This is the rigid body of a soft gripper. It hangs from a plate, holds two silicone fingers and shares air between them. Depths are from the mounting face; y runs from the finger axes towards the work.

- Fingers: 40 mm apart. D-shaped collar 22 mm wide, flat towards the work, widest at depth 22.6. The sealing lip's free end, at 16.0, must be pressed to 16.8.
- Steel bush on each finger axis: head 7.2 mm with O-ring, top at 4.0, shoulder at 7.6; knurl 5.7 mm; foot at 17.1. Air must pass round its lower end. An M3 screw through it, with a 6.9 mm head on its top, pulls the finger up; the bush's shoulder then puts the lip's 100 N on the body.
- Three M5 thread inserts, M7 x 0.8 outside, 8 mm long: 20 mm pitch, y = 9.7.
- Air fitting: M5, 5 mm of thread, 8.8 mm sealing shoulder at y = -9.2, depth 12, midway between the fingers.
- Air: -0.5 to 1.2 bar. Side load: 5 N per finger at depth 59.
- Daily food wash-down; no plugged holes outside.
- 300 a year.

Air has to cross from one finger to the other without a plugged drilling, so I sinter the body in PA12 with a closed 4.5 mm gallery. Powder can be blown out round its corners. Sintered skin is too rough for O-rings and threads, so bush seats, insert holes and port are milled. Printed at finished size, the bush seats, the insert holes and the port's spot face would leave the cutter nothing to take. So the program also builds the print file: with FOR_PRINT set, it leaves 0.3 mm a side on the seats and holes, and as much on the seats' floors, and fills the 0.3 mm deep spot face. Impregnation and lacquer close the pores.

Each socket is one straight D-shaped bore, 20.6 mm wide. It squeezes the collar by up to 0.7 mm a side and leaves about 2 mm of wall in the 24.8 mm lobe. Its ceiling lies at 16.8 mm and seals the lip. Above it, a 10 mm chamber leads air round the bush, which sits in a 5.6 mm hole and a 7.3 mm counterbore.

The port is printed at 4.2 mm, so that the M5 tap has stock, behind a 9.2 mm spot face. Round bosses of 4.9 mm radius leave 1.4 mm of wall behind the thread inserts. A 1.2 mm rounding of the top edge would thin it to 0.2 mm at the mounting face, so I round that edge by only 0.4 mm, which leaves 1 mm there. The bridge between the lobes is set back in front and raised 5 mm underneath.

The part in CadQuery (millimetres):

```python
"""Manifold. z = 0 lies at the fingertips and z points up to the mounting face at 93, so depth = 93 - z. The front, with the port, faces -y; the rear faces the work."""

import math
import cadquery as cq

FINGER_PITCH = 40
FINGER_X = (-FINGER_PITCH / 2, FINGER_PITCH / 2)
FINGER_LENGTH = 77
COLLAR_WIDTH = 22
COLLAR_CORNER = 1.8
COLLAR_FULLNESS = 2.7
NOSE_STEPS = 16
LIP_SQUEEZE = 0.8  # a fifth of the lip round the mouth, which keeps the air in
COLLAR_SQUEEZE = 0.7  # a fifth of the collar's wall, which keeps juice and wash water out of the socket
CEILING_Z = FINGER_LENGTH - LIP_SQUEEZE
UNDERSIDE_Z, TOP_Z = 68, 93
LOBE_R, LOBE_CORNER = 12.4, 2.7
BRIDGE_FRONT_Y, BRIDGE_Z = -9.5, 73
BRIDGE_EDGE, BRIDGE_BLEND, ARCH_EDGE = 1.9, 2.5, 1.5
TOP_EDGE, LOWER_EDGE = 0.4, 0.7  # the top edge is rounded little, to keep 1 mm of wall behind the thread inserts
MOUNT_X, MOUNT_Y = (FINGER_X[0], 0, FINGER_X[1]), 9.7
BOSS_R, BOSS_LENGTH, BOSS_END, BOSS_BLEND = 4.9, 12, 1.5, 1.5  # BOSS_END rounds the lower ends, BOSS_BLEND runs the sides into the rear face
PORT_Z = 81
PORT_FACE_D = 9.2
PORT_FACE_DEPTH = 0.3
GALLERY_D = 4.5  # wide enough to blow the powder round both corners
PLENUM_D, PLENUM_TOP = 10, 80.5  # a ring of air round the seal bush
SOCKET_LEAD = 0.5
COUNTERBORE_D, COUNTERBORE_CHAMFER = 7.3, 0.5
SCREW_SEAT_Z, BUSH_HOLE_D = 89, 5.6
BUSH_HEAD = 3.6
BUSH_Z = SCREW_SEAT_Z - BUSH_HEAD
M5_INSERT_D = 7
M5_HOLE_D = 6.5
M5_HOLE_DEPTH = 10
M5 = 5
M5_PITCH = 0.8
PORT_CORE_D = M5 - M5_PITCH  # the port is drawn as it is sintered, at the core size, so that the tap has stock to cut
FOR_PRINT = False  # False builds the finished part; True builds the print file, with stock for the cutter and no spot face
MILL_STOCK = 0.3 if FOR_PRINT else 0  # on the walls of the bush seats and insert holes, and on the seats' floors


def mix(a, b, share):
    return a + (b - a) * share


def nose_point(angle, y_nose, y_back, half, corner, fullness):
    """A point of the collar's oval nose, at an angle from the right flank."""
    across, forward = math.cos(angle), abs(math.sin(angle))
    reach = (abs(across) ** fullness + forward**fullness) ** (-1 / fullness)
    return (half * across * reach, mix(y_back - corner, y_nose, forward * reach))


def finger_section(z, *row):
    """One outline of the finger, from the sizes that nose_point takes: an oval nose and a flat back with round corners."""
    y_nose, y_back, half, corner, _ = row
    step = math.pi / NOSE_STEPS
    points = [nose_point(k * step, *row) for k in range(NOSE_STEPS + 1)]
    tangents = [(0, way * (y_back - corner - y_nose) * step) for way in (-1, 1)]
    return (
        cq.Workplane("XY", origin=(0, 0, z))
        .spline(points, tangents=tangents, parameters=list(range(len(points))), scale=False)
        .tangentArcPoint((corner - half, y_back), relative=False)
        .lineTo(half - corner, y_back)
        .tangentArcPoint((half, y_back - corner), relative=False)
        .close()
    )


def collar_section(z, inset):
    half = COLLAR_WIDTH / 2 - inset
    return finger_section(z, -half, half, half, COLLAR_CORNER - inset, COLLAR_FULLNESS)


fingers, mounts = [(x, 0) for x in FINGER_X], [(x, MOUNT_Y) for x in MOUNT_X]

# Two D-shaped lobes
lobes = (
    cq.Workplane("XY", origin=(FINGER_X[1], 0, UNDERSIDE_Z))
    .moveTo(-LOBE_R, 0)
    .threePointArc((0, -LOBE_R), (LOBE_R, 0))
    .lineTo(LOBE_R, LOBE_R)
    .lineTo(-LOBE_R, LOBE_R)
    .close()
    .extrude(TOP_Z - UNDERSIDE_Z)
    .edges("|Z and >X and >Y")
    .fillet(LOBE_CORNER)
    .mirror("YZ", union=True)
)

# The bridge, blended into them
bridge = (
    cq.Workplane("XY", origin=(0, BRIDGE_FRONT_Y, BRIDGE_Z))
    .box(FINGER_PITCH, LOBE_R - BRIDGE_FRONT_Y, TOP_Z - BRIDGE_Z, centered=(True, False, False))
    .edges("|X and <Y and <Z")
    .fillet(BRIDGE_EDGE)
)
manifold = (
    lobes.union(bridge)
    .edges("|Y")
    .edges(cq.selectors.BoxSelector((-LOBE_R, -LOBE_R, BRIDGE_Z - 0.1), (LOBE_R, LOBE_R, BRIDGE_Z + 0.1)))
    .fillet(BRIDGE_BLEND)
)
manifold = (
    manifold.faces(">Y")
    .edges(cq.selectors.BoxSelector((-LOBE_R, LOBE_R - 0.1, UNDERSIDE_Z + 0.1), (LOBE_R, LOBE_R + 0.1, BRIDGE_Z + 0.1)))
    .fillet(ARCH_EDGE)
)

# Bosses round the mounting threads, which stand out of the rear face
bosses = (
    cq.Workplane("XY", origin=(0, 0, TOP_Z - BOSS_LENGTH))
    .pushPoints(mounts)
    .circle(BOSS_R)
    .extrude(BOSS_LENGTH)
    .edges("<Z")
    .fillet(BOSS_END)
)
boss_reach = FINGER_X[1] + BOSS_R
manifold = (
    manifold.union(bosses)
    .edges("|Z")
    .edges(cq.selectors.BoxSelector((-boss_reach, LOBE_R - 0.1, TOP_Z - BOSS_LENGTH), (boss_reach, LOBE_R + 0.1, TOP_Z)))
    .fillet(BOSS_BLEND)
)
manifold = manifold.faces(">Z").edges().fillet(TOP_EDGE)
manifold = manifold.faces("<Z").edges().fillet(LOWER_EDGE)

# Finger sockets: one straight bore, which clocks the finger and squeezes its collar from the mouth on; the ceiling is the lip's seal face
socket = collar_section(UNDERSIDE_Z, COLLAR_SQUEEZE).extrude(CEILING_Z - UNDERSIDE_Z)
for x in FINGER_X:
    manifold = manifold.cut(socket.translate((x, 0, 0)))
mouths = [edge for face in manifold.faces("<Z").vals() for wire in face.innerWires() for edge in wire.Edges()]
manifold = manifold.newObject(mouths).chamfer(SOCKET_LEAD)

# Air: a chamber over each finger, the cross gallery, and the port
plenums = (
    cq.Workplane("XY", origin=(0, 0, CEILING_Z))
    .pushPoints(fingers)
    .circle(PLENUM_D / 2)
    .extrude(PLENUM_TOP - CEILING_Z)
)
gallery = cq.Workplane("YZ", origin=(0, 0, PORT_Z)).circle(GALLERY_D / 2).extrude(FINGER_PITCH / 2, both=True)
manifold = manifold.cut(plenums).cut(gallery)
port = manifold.copyWorkplane(cq.Workplane("XZ", origin=(0, BRIDGE_FRONT_Y, PORT_Z)))
if FOR_PRINT:
    manifold = port.hole(PORT_CORE_D, -BRIDGE_FRONT_Y)
else:
    manifold = port.cboreHole(PORT_CORE_D, PORT_FACE_D, PORT_FACE_DEPTH, -BRIDGE_FRONT_Y)

# Seats of the seal bushes
manifold = (
    manifold.copyWorkplane(cq.Workplane("XY", origin=(0, 0, TOP_Z)))
    .pushPoints(fingers)
    .cskHole(
        COUNTERBORE_D - 2 * MILL_STOCK,
        COUNTERBORE_D + 2 * COUNTERBORE_CHAMFER - 2 * MILL_STOCK,
        90,
        TOP_Z - BUSH_Z - MILL_STOCK,
    )
    .pushPoints(fingers)
    .hole(BUSH_HOLE_D - 2 * MILL_STOCK, TOP_Z - PLENUM_TOP)
)

# Pilot holes of the M5 inserts
manifold = manifold.pushPoints(mounts).cskHole(
    M5_HOLE_D - 2 * MILL_STOCK, M5_INSERT_D - 2 * MILL_STOCK, 90, M5_HOLE_DEPTH
)

result = manifold
```
